This fixed panel at the back of a cabinet carries the mains entry and an exhaust fan. One goes in each machine, so 25 a year.

Its place is 214 mm wide and 615 mm high, between a lower and an upper rail. Datum: the top of the lower rail, midway across this place, 145 mm above the floor. The lower rail has M5 threads at x = ±72, 14 mm in from the frame's face, reached from inside. Tips of M5 screws hang 10 mm from the upper rail at the same places and enter grommets for 7.5 mm holes.

The wiring is planned for these heights above datum: cable gland M16 at 185; fan, 120 mm square with screws 105 mm apart, at 455; isolator, 22 mm barrel and 48 mm square bezel, at 555. All sit on the centre line. The fan weighs 160 g and needs an outlet. The face lies 1.5 mm behind the frame's.

The mains cord and the fan's leads end on this sheet, so it must stay put while other panels come off. It is screwed at the foot from inside. As it carries 230 V, an earth strap ends on it too, at an M5 stud on the inside, on the centre line 70 mm above datum.

I fold a tray, 210 × 613.2 mm, from 1.2 mm DC01 steel, laser-cut and powder coated. That leaves 2 mm at each side and 1.8 mm at the top. The 20 mm flanges above and below carry the fixings, and 10 mm lips stiffen the sides. The foot has two 5.8 mm holes for the M5 screws; the top has two of 7.5 mm for grommets.

The outlet is cut straight into the face, which saves a separate grille: fourteen upright slots of 92 × 4 mm, 7 mm apart, with 3 mm bars between. Their width keeps fingertips from the blades, which turn about 7 mm behind the panel's face: ISO 13857 wants 2 mm behind a 4 mm slot, but 10 mm behind a 6 mm one, which would be 3 mm short. They open about 5100 mm² in front of the fan. Four 4.5 mm holes take its screws.

Above it, a 22.3 mm hole holds the isolator, 700 mm from the floor. A 16.2 mm hole takes the gland.

The earth stud, M5 × 12, is a bought part and not in the program. It is welded on before coating, and its thread and shoulder are masked, so that the strap meets bare metal.

CAD program (CadQuery, mm):

```python
"""Mains panel."""

import cadquery as cq

BASE_Z, DECK_Z, PLATE_T = 90, 815, 10
FRAME_LOW, FRAME_HIGH = BASE_Z + PLATE_T, DECK_Z - PLATE_T
RAIL_H = 45
SHEET_T, PANEL_SET, PANEL_LIP, PANEL_FLANGE = 1.2, 1.5, 10, 20
PANEL_LOW, PANEL_HIGH, PANEL_HOLE_Y = FRAME_LOW + RAIL_H, FRAME_HIGH - RAIL_H - 1.8, 14
PANEL_GAP = 2
PANEL_GROMMET = 7.5
END_PANEL_W, END_SCREW_IN = 210, 35  # all that is wired or piped sits on a fixed panel at each end of the back; the bare one between them lifts off
FAN_Z = 600
FAN_HOLES = 105
ISOLATOR_Z = 700
GLAND_Z = 330
CLEARANCE = {3: 3.4, 4: 4.5, 5: 5.5, 6: 6.6, 8: 9}
UP = (0, 0, 1)
DOWN = (0, 0, -1)
NORTH = (0, 1, 0)


def fold(middle, out, length, t, leg):
    """A flange on the edge of a sheet's outer face, centred on middle and bent north with an inner radius of t; it stands 2 t further out."""
    plane = cq.Plane(origin=middle, xDir=out, normal=cq.Vector(out).cross(cq.Vector(NORTH)))
    k = 0.5 ** 0.5
    return (
        cq.Workplane(plane)
        .moveTo(0, 0)
        .threePointArc((2 * t * k, 2 * t * (1 - k)), (2 * t, 2 * t))
        .lineTo(2 * t, leg)
        .lineTo(t, leg)
        .lineTo(t, 2 * t)
        .threePointArc((t * k, 2 * t - t * k), (0, t))
        .close()
        .extrude(length / 2, both=True)
    )


def tray(width, height):
    """A panel with its face on y = 0 and its foot on z = 0, folded inward all round."""
    x, bend = width / 2 - 2 * SHEET_T, 2 * SHEET_T
    body = cq.Workplane("XY", origin=(0, 0, bend)).box(2 * x, SHEET_T, height - 2 * bend, centered=(True, False, False))
    for s in (-1, 1):
        body = body.union(fold((s * x, 0, height / 2), (s, 0, 0), height - 2 * (bend + 1), SHEET_T, PANEL_LIP))
    for z, out in ((bend, DOWN), (height - bend, UP)):
        body = body.union(fold((0, 0, z), out, 2 * (x - 1), SHEET_T, PANEL_FLANGE))
    return body


def end_panel():
    """Its foot is screwed to the lower rail from inside, and it stays in place. Its grille is the fan's outlet."""
    height = PANEL_HIGH - PANEL_LOW
    screw_x = END_PANEL_W / 2 + PANEL_GAP - END_SCREW_IN
    screws = [(s * screw_x, PANEL_HOLE_Y - PANEL_SET) for s in (-1, 1)]
    return (
        tray(END_PANEL_W, height)
        .copyWorkplane(cq.Workplane("XZ", origin=(0, 0, FAN_Z - PANEL_LOW)))
        .rarray(7, 1, 14, 1)
        .slot2D(92, 4, 90)  # no wider: the fan's blades turn 7 behind the face, ISO 13857
        .cutBlind(-SHEET_T)
        .copyWorkplane(cq.Workplane("XY"))
        .pushPoints(screws)
        .circle(5.8 / 2)
        .cutBlind(SHEET_T)
        .copyWorkplane(cq.Workplane("XY", origin=(0, 0, height)))
        .pushPoints(screws)
        .circle(PANEL_GROMMET / 2)
        .cutBlind(-SHEET_T)
    )


panel = (
    end_panel()
    .copyWorkplane(cq.Workplane("XZ", origin=(0, 0, FAN_Z - PANEL_LOW)))
    .rarray(FAN_HOLES, FAN_HOLES, 2, 2)
    .circle(CLEARANCE[4] / 2)
    .cutBlind(-SHEET_T)
    .copyWorkplane(cq.Workplane("XZ"))
    .pushPoints([(0, ISOLATOR_Z - PANEL_LOW)])
    .circle(22.3 / 2)
    .cutBlind(-SHEET_T)
    .copyWorkplane(cq.Workplane("XZ"))
    .pushPoints([(0, GLAND_Z - PANEL_LOW)])
    .circle(16.2 / 2)
    .cutBlind(-SHEET_T)
)

result = panel
```
